A car charger's socket has a hinged lid that must swing shut when the driver lets go. This part swings it shut, and magnets then press it on its seal.

The datum is the middle of the hinge axis, with the lid shut. Down is along the lid, back is toward the wall.

- **Hinge:** a 3 mm pin in a lid knuckle 5.3 mm across inside, between cheeks 11.5 mm to the left and right. With the lid shut, the knuckle's back half is open from cheek to cheek.
- **Fixed hole:** 0.9 mm across, running front to back, 6.5 mm left and 2.1 mm down. Its floor lies 8.7 to 11.2 mm back, with a cover at 15.2 mm. The knuckle is slotted in line with it.
- **Lid hole:** 0.9 mm across, parallel to the pin, 7.5 mm down and 2.1 mm back, through the right cheek, 11.5 to 14.85 mm out.

The lid turns 182°. It weighs about 20 g, centred 40 mm from the hinge. The panel leans, so weight alone leaves the lid 10° open. It works outdoors in rain. We need 20,000 a year.

Weight alone leaves the lid 10° open, so the spring must still push with the lid shut: 0.2 N × 40 mm × sin 10° = 1.4 N·mm. A torsion spring fits round the pin. I coil it from 0.6 mm stainless 301 wire, which stands the rain.

- **Coil:** 4.2 mm mean diameter clears the pin by 0.3 mm and the knuckle by 0.25 mm. It is left-hand, so opening winds it up. It then shrinks about 0.1 mm and still clears the pin.
- **Turns:** 20.75 turns give 190,000 × 0.6⁴ / (10.8 × 4.2 × 20.75) = 26 N·mm a turn, or 13 N·mm over the swing. The 0.15 mm gaps keep the turns from rubbing.
- **Preload:** the shape is as fitted, lid shut. The free arm must stand at least 20° further round to give the 1.4 N·mm.
- **Ends:** the straight foot passes 1.3 mm through its floor. The hook stops 0.3 mm inside the cheek's outer face, so it can't scrape.

The model, in CadQuery:

```python
"""Lid spring, as fitted with the lid shut.

The origin is on the hinge axis, 6.5 mm left of its middle; x points down, y back, z right.
"""

import math
import cadquery as cq

SPRING_WIRE = 0.6
SPRING_R = 2.1
SPRING_PITCH = 0.75
SPRING_TURNS = 20.75
SPRING_FOOT, SPRING_ARM, SPRING_HOOK, SPRING_BEND = 12.5, 7.5, 5.5, 1.5

high = SPRING_TURNS * SPRING_PITCH

coil = cq.Wire.makeHelix(SPRING_PITCH, high, SPRING_R, lefthand=True)
coil_start = cq.Plane(
    origin=(SPRING_R, 0, 0),
    xDir=(1, 0, 0),
    normal=(0, -2 * math.pi * SPRING_R, SPRING_PITCH),
)
spring = cq.Workplane(coil_start).circle(SPRING_WIRE / 2).sweep(coil, isFrenet=True)

foot = (
    cq.Workplane("XZ", origin=(SPRING_R, -0.1, 0))
    .circle((SPRING_WIRE - 0.02) / 2)
    .extrude(-(SPRING_FOOT + 0.1))
)

arm = (
    cq.Workplane("XZ", origin=(0, SPRING_R, high))
    .moveTo(-0.1, 0)
    .lineTo(SPRING_ARM - SPRING_BEND, 0)
    .tangentArcPoint((SPRING_BEND, SPRING_BEND))
    .lineTo(SPRING_ARM, SPRING_HOOK)
    .wire()
)
hook = (
    cq.Workplane("YZ", origin=(-0.1, SPRING_R, high))
    .circle(SPRING_WIRE / 2 - 0.01)
    .sweep(arm)
)

result = spring.union(foot).union(hook)
```
